Each fork of a bag gripper swings on one shaft. Measured from the shaft's middle, it runs in bronze bushes, 30 mm bore, centred at ±166 mm. Two levers, 25 mm thick, sit at ±200 mm and carry the fork. A 16 mm thick crank at −76 mm, right of the middle as seen from the fork's outer side, is pushed by an air cylinder. Levers and crank have 30 mm bores and an 8 mm hole across the hub. With the fork shut, the levers' holes lie 55° above level on the outer side, and the crank's 25° below. The cylinder pushes with 1,560 N. The locked fork holds up to 250 N m, and the crank then bears 3,700 N. Expect fertilizer dust, damp and no sealing at the bushes. Make 600 a year.

With unsealed bushes in fertilizer dust, a plated or blackened shaft would soon rust and chew the bronze, so this one is stainless 304. It is a plain bar, faced, chamfered and ground to 29.94 mm, which leaves 0.06 mm of play in the bushes. With no steps, crank and levers slide on from either end.

At 432 mm it reaches 3.5 mm past each lever.

Three reamed 8 mm holes go right through, one at each lever and one at the crank, turned 80° from the others to match their hubs. Cross pins there carry the torque.

The holes are the weak sections. If one lever took all 250 N m, the shear there would be 250,000 / 4,100 = 61 MPa. The 3,700 N of a forced fork bends the shaft with 243 N m at the crank, some 167 MPa across the hole. That hole passes the torque too, and with 61 MPa of shear the equivalent stress there is √(167² + 3 × 61²) = 198 MPa. Both stay below the yield of 304, about 205 MPa in tension, the second with little to spare.

CAD program (CadQuery, mm):

```python
"""Fork shaft."""

from math import asin, degrees
import cadquery as cq

SLIP = 0.03
FORK_SHAFT_D = 30
FORK_SHAFT_L = 432
LEVER_X = 200
FORK_CRANK = 75
FORK_STROKE = 63
CYLINDER_X = 76
FORK_SWING = degrees(asin(FORK_STROKE / 2 / FORK_CRANK))  # the crank's angle to each side of upright

LEVER_PIN_ANGLE = 55
FORK_CRANK_ANGLE = 90 - FORK_SWING
PIN_D = 8
PIN_LEAD = 0.5


def pin_hole(angle, z):
    """The metal that one reamed cross hole takes away, with a lead at its mouth."""
    r, mouth = PIN_D / 2, FORK_SHAFT_D / 2
    return (
        cq.Workplane("XY", origin=(0, 0, z))
        .transformed(rotate=(0, 0, angle))
        .polyline([
            (mouth + 1, 0),
            (mouth + 1, r + PIN_LEAD),
            (mouth, r + PIN_LEAD),
            (mouth - PIN_LEAD, r),
            (-mouth - 5, r),
            (-mouth - 5, 0),
        ])
        .close()
        .revolve(360, (0, 0), (1, 0))
    )


result = (
    cq.Workplane("XY")
    .circle(FORK_SHAFT_D / 2 - SLIP)
    .extrude(FORK_SHAFT_L / 2, both=True)
    .faces("<Z or >Z")
    .chamfer(1)
)

for angle, z in ((LEVER_PIN_ANGLE, -LEVER_X), (LEVER_PIN_ANGLE, LEVER_X), (FORK_CRANK_ANGLE - 90, -CYLINDER_X)):
    result = result.cut(pin_hole(angle, z))
```
